Four of these hold two round plates apart in a drone's body and carry everything that hangs below. Datum is the underside of the upper plate; the lower plate's top lies 98 mm under it. The rods stand 48.6 mm from the body's axis.

Above the datum are 3 mm of plate with a 4.3 mm hole, then a ring tapped M4, 9.5 mm deep. From below, an M4 x 16 screw comes up through 6.35 mm of plate. Circuit boards reach out to 44 mm from the axis, and the shell's bore begins at 52.6 mm. Two of the rods also locate the shell, between pairs of ribs 7.7 mm apart, 6 to 16 mm above the lower plate. A hard landing pulls each rod with about 100 N. 800 a year.

Boards and shell leave 8.6 mm in the radial direction. Hexagon bar of 6.35 mm across flats fits there with its flats facing in and out. Across corners it measures 7.3 mm, so the ribs find it with about 0.2 mm on each side when its corners point at them. The thread decides at what angle a tightened rod stops: at the worst its flats face the ribs, with 0.7 mm on each side, which lets the shell turn by 0.8 degrees either way. The rod clears boards and shell at any angle. The hexagon also takes a spanner, and the bar needs no machining along its length.

The top end has an M4 stud, 11 mm long: 3 mm passes the plate and 8 mm grips the ring without bottoming. The relief under the shoulder, 1.3 mm wide, stays inside the plate. The lower end is tapped 12.5 mm deep for a screw that reaches in 9.65 mm.

At the relief, 3.0 mm thick, 100 N is 14 MPa, so 6061 is enough. Each rod is sawn to length, then the stud is turned and the other end drilled and tapped.

CAD program (CadQuery, mm):

```python
"""Lower tie rod."""

import math
import cadquery as cq

PITCH = {2.5: 0.45, 3: 0.5, 4: 0.7, 8: 1.25, 12: 1.75}  # ISO 261 coarse threads
DRILL_POINT = 0.3  # height of a 118 degree point, in diameters
BAY_Z = 288
TIE_AF = 6.35
TIE_STUD = 11
RING_Z = 389
FLOOR_T = 3.04

TIE_THREAD_L = TIE_STUD + 1.5
FLOOR_Z = RING_Z - FLOOR_T
LOWER_TIE_L = FLOOR_Z - BAY_Z
length = LOWER_TIE_L

thread = 4
pitch = PITCH[thread]

# a turned thread with its relief, from the shoulder at z = 0 up
relief = round(thread - 1.4 * pitch, 1)
width = 1.3
edge = 0.7 * pitch
stud = (
    cq.Workplane("XZ")
    .polyline([
        (0, 0),
        (relief / 2, 0),
        (relief / 2, width),
        (thread / 2, width),
        (thread / 2, TIE_STUD - edge),
        (thread / 2 - edge, TIE_STUD),
        (0, TIE_STUD),
    ])
    .close()
    .revolve(360, (0, 0), (0, 1))
)

# a blind thread with its core hole and the drill's point, from the lower end up
core = round(thread - pitch + 1e-6, 1)
core_depth = TIE_THREAD_L + 2 * pitch
tapped = (
    cq.Workplane("XZ", origin=(0, 0, -length))
    .polyline([
        (0, 0),
        (thread / 2, 0),
        (thread / 2, TIE_THREAD_L),
        (core / 2, TIE_THREAD_L),
        (core / 2, core_depth),
        (0, core_depth + DRILL_POINT * core),
    ])
    .close()
    .revolve(360, (0, 0), (0, 1))
)

result = (
    cq.Workplane("XY")
    .polygon(6, TIE_AF / math.cos(math.pi / 6))
    .extrude(-length)
    .union(stud)
    .cut(tapped)
)
```
